A robot's upper arm, with a reducer inside it, slides sideways into the shoulder's fork and is then screwed to one cheek. Something has to centre the reducer's output on that cheek afterwards, and come out again for service.

All z are from the arm's middle plane. The cheek is 8 mm thick, z = 52 to 60, with a Ø47 H7 bore and clearance holes for M4 screws. The output face lies against it at z = 52, with a Ø40 recess 1 mm deep and twelve M4 threads on Ø57. A Ø35 hollow shaft spins in the middle and ends at z = 53; a Ø29 drive stem passes out through it. While the arm slides in, only 0.75 mm is free between shaft end and cheek.

Outside the cheek there is room to radius 38 and to z = 71, screw heads included. The screws carry 204 N m by friction. 1,500 a year.

A centring nose fixed to the cheek would have to stand 0.8 mm proud to engage, and the arm slides past with 0.75 mm to spare. So the nose is on a loose ring that goes in from outside once the arm is in place.

It is turned from C45 and blackened. The Ø47 body fits the cheek and the Ø40 nose enters the output's recess by 0.8 mm, both 0.03 mm under size. The Ø36 bore leaves 0.5 mm round the spinning shaft.

A Ø66 flange, 2.6 mm thick, lies on the cheek under the heads of all twelve output screws. It covers their 7 mm heads, and it means the ring needs no fastening of its own. The screws clamp through it, so the friction joint between cheek and output is undisturbed.

Two M4 threads in the flange, between the screw holes, take jacking screws that push on the cheek and lift the ring out.

CAD program (FreeCAD, mm):

```python
"""J2 pilot ring."""

from math import cos, radians, sin

import FreeCAD as App
import Part
from FreeCAD import Vector

LEAD = 0.5  # lead-in chamfer
PLAY = 0.03  # off a pilot's diameter
CLEARANCE = {3: 3.4, 4: 4.5, 5: 5.5, 6: 6.6, 8: 9, 10: 11}

# size 25 reducer: its hollow shaft and output screws; grip is the thickness under the heads
SHAFT_D = 35
SCREW_CIRCLE, SCREW_COUNT, SCREW_D, GRIP = 57, 12, 4, 10.6

REGISTER_OVER = 5
PILOT_NOSE = 0.8
PILOT_RING_OVER, PILOT_RING_RIM, JACKING_THREAD = 12, 4.5, 4  # the ring's diameter over the hollow shaft's; its flange's radius beyond the screw circle's
OUTPUT_FACE = 52
CHEEK_SEAT = 60


def polar(r, angle):
    return r * cos(radians(angle)), r * sin(radians(angle))


def circle_of(d, count, start=0):
    return [polar(d / 2, start + 360 * k / count) for k in range(count)]


def drill(z, points, d, depth):
    return [Part.makeCylinder(d / 2, depth + 2, Vector(x, y, z - depth)) for x, y in points]


def section(start, outside, inside):
    """The half section (r, z) of a turned piece, its outer corners chamfered. Steps are (diameter, up to z)."""
    def corners(steps):
        levels = [start, *(z for _, z in steps)]
        return [Vector(d / 2, 0, z) for k, (d, _) in enumerate(steps) for z in levels[k:k + 2]]

    points, broken = corners(outside) + corners(inside)[::-1], []
    for k, point in enumerate(points):
        a, b = point - points[k - 1], points[(k + 1) % len(points)] - point
        edge = round(min(LEAD, 0.3 * a.Length, 0.3 * b.Length), 1)
        if edge and a.cross(b).y < 0:
            broken += [point - a * (edge / a.Length), point + b * (edge / b.Length)]
        else:
            broken.append(point)
    return broken


def turn(start, outside, inside):
    points = section(start, outside, inside)
    profile = Part.Face(Part.makePolygon(points + points[:1]))
    return profile.revolve(Vector(0, 0, 0), Vector(0, 0, 1), 360)


pilot_ring_d = SHAFT_D + PILOT_RING_OVER
register_d = SHAFT_D + REGISTER_OVER

r, top = SCREW_CIRCLE / 2, OUTPUT_FACE + GRIP
ring = turn(OUTPUT_FACE - PILOT_NOSE,
            [(register_d - PLAY, OUTPUT_FACE + 0.4), (pilot_ring_d - PLAY, CHEEK_SEAT), (2 * (r + PILOT_RING_RIM), top)],
            [(SHAFT_D + 1, top)])

holes = drill(top, circle_of(SCREW_CIRCLE, SCREW_COUNT), CLEARANCE[SCREW_D], top - CHEEK_SEAT + 0.5)
holes += drill(top, circle_of(2 * r, 2, 180 / SCREW_COUNT), JACKING_THREAD, top - CHEEK_SEAT + 1.5)

result = ring.cut(holes)
Part.show(result)
```
